The pendulum of a putting machine must be joined to the shaft that swings it, and come off again for service. The shaft's nose is 24 mm in diameter with a seat for an 8 × 7 mm key; a belt pulley sits on it, and 36 mm of length remain between the pulley and the front of the pendulum's web. A fixed lid stands in that length, 2 to 5 mm in front of the pulley, with a 44 mm hole round the shaft. That web is an 8 mm aluminium plate with a 40 mm bore and four 6.6 mm holes, 24 mm sideways and 14 mm up or down from the centre. A screw in the shaft's end draws everything back against the pulley. The brake can load the joint with 57 N m, in both directions and without play, since play would show at the putter. A player leaning on the club adds 92 N m of bending. One per machine, 50 machines a year.

Reversing torque without play rules out a key alone, so the hub is also slit and clamped. An M8 screw across the 2 mm slit closes it on the shaft; a flat seat cut into the flange takes the screw's head.

The key is the safeguard. At 57 N m it would carry 4.75 kN on about 27 × 3 mm, some 60 MPa, which suits C45.

The hub is turned in three steps. A 40 mm spigot, 8 mm long, centres the web. Behind it a flange of 76 × 20 mm backs the web and holds four M6 threads. A boss, 40 mm in diameter and 8 mm long, then reaches the pulley through the lid's hole. The wide flange is what resists the leaning player: the web tips about its rim, 38 mm from the centre, and the upper screws pull 52 mm away from there, under 1 kN each.

With those four screws out, the pendulum comes off while hub and belt stay in place.

The model, in build123d:

```python
"""Swing hub. Keyed, and clamped shut on 36 of the shaft. Four bolts hold the whole pendulum to it; to change the belt, pendulum, hub and lid come off.
z runs along the shaft toward the pulley, whose front lies at z = -68; y is up."""

from build123d import *

MIN, MID, MAX = Align.MIN, Align.CENTER, Align.MAX
BACK = (1, 0, 0)
DOWN = (0, 0, -1)
UP = (0, 0, 1)
SIDES = (-1, 1)
CLEAR = {3: 3.4, 4: 4.5, 5: 5.5, 6: 6.6, 8: 9, 10: 11}
KEY_HIGH, KEY_SUNK = {5: 5, 8: 7}, {5: 3, 8: 4}  # DIN 6885 keys, by their width
LEAD_IN = 0.5
SLIP = 0.04


def on(at, way, x=None):
    """A place with its z along way."""
    return Plane(at, x_dir=x, z_dir=way).location


def corners(a, b):
    return [(i * a, j * b) for i in SIDES for j in SIDES]


SHELL_WALL = 3
PULLEY_U = (-68, -41)
SWING_NOSE = 24
SWING_KEY = (8, 56)
HUB_FLANGE, HUB_BOSS, HUB_PILOT, HUB_BOLTS = (76, 20), 40, 40, corners(24, 14)
HUB_SLIT, HUB_CLAMP_W, HUB_NOTCH = 2, -27, (12, -19.5)
GREEN_RIM = -111
BACKING_DEEP = 18
WEB_U = (-104, GREEN_RIM + BACKING_DEEP - SHELL_WALL)


def block(x, y, z, mode=Mode.ADD):
    with Locations((min(x), min(y), min(z))):
        Box(abs(x[1] - x[0]), abs(y[1] - y[0]), abs(z[1] - z[0]), align=MIN, mode=mode)


def both(half):
    return (-half, half)


def drill(spots, out, d, deep):
    """Holes that go in from the spots, on a face that looks along out."""
    with Locations(*(on(spot, out) for spot in spots)):
        Cylinder(d / 2, deep, align=(MID, MID, MAX), mode=Mode.SUBTRACT)


def cone(spots, out, mouth, hole):
    """A 90 degree countersink or lead-in."""
    with Locations(*(on(spot, out) for spot in spots)):
        Cone(hole / 2, mouth / 2, (mouth - hole) / 2, align=(MID, MID, MAX), mode=Mode.SUBTRACT)


def seat(spots, out, d, deep):
    drill(spots, out, d, deep)
    cone(spots, out, d + 2 * LEAD_IN, d)


def turned(outline):
    """Revolves (diameter, z) corners about z."""
    with BuildSketch(Plane.XZ) as half:
        Polygon(*((d / 2, z) for d, z in outline), align=None)
    revolve(half.sketch, axis=Axis.Z)


def stepped(*steps):
    """The outside of a shaft from (diameter, from, to) steps that follow one another upward, each end and step chamfered."""
    outline = []
    for k, (d, low, high) in enumerate(steps):
        under, over = steps[k - 1][0] if k else 0, steps[k + 1][0] if k + 1 < len(steps) else 0
        outline += [(d - 2 * LEAD_IN, low), (d, low + LEAD_IN)] if d > under + 3 * LEAD_IN else [(d, low)]
        outline += [(d, high - LEAD_IN), (d - 2 * LEAD_IN, high)] if d > over + 3 * LEAD_IN else [(d, high)]
    return outline


def solid(outline):
    return [(0, outline[0][1]), *outline, (0, outline[-1][1])]


def at_height(spots, z):
    return [(x, y, z) for x, y in spots]


def keyway_top(d, key):
    return d / 2 + KEY_HIGH[key[0]] - KEY_SUNK[key[0]] + 0.3


HUB_OUTLINE = stepped((HUB_PILOT - SLIP, *WEB_U), (HUB_FLANGE[0], WEB_U[1], WEB_U[1] + HUB_FLANGE[1]), (HUB_BOSS, WEB_U[1] + HUB_FLANGE[1], PULLEY_U[0]))
HUB_CLAMP_U = WEB_U[1] + HUB_FLANGE[1] / 2

ends, rim = (WEB_U[0], PULLEY_U[0]), HUB_FLANGE[0] / 2
with BuildPart() as hub:
    turned(solid(HUB_OUTLINE))
    seat([(0, 0, ends[1])], UP, SWING_NOSE, ends[1] - ends[0])
    cone([(0, 0, ends[0])], DOWN, SWING_NOSE + 2 * LEAD_IN, SWING_NOSE)
    block((0, keyway_top(SWING_NOSE, SWING_KEY)), both(SWING_KEY[0] / 2), ends, Mode.SUBTRACT)
    block(both(HUB_SLIT / 2), (-rim, 0), ends, Mode.SUBTRACT)
    block((HUB_NOTCH[0], rim), (-rim, HUB_NOTCH[1]), ends, Mode.SUBTRACT)
    for d, deep in ((CLEAR[8], rim), (8, 2 * rim)):
        drill([(rim, HUB_CLAMP_W, HUB_CLAMP_U)], BACK, d, deep)
    drill(at_height(HUB_BOLTS, WEB_U[1]), DOWN, 6, HUB_FLANGE[1])

result = hub.part
```
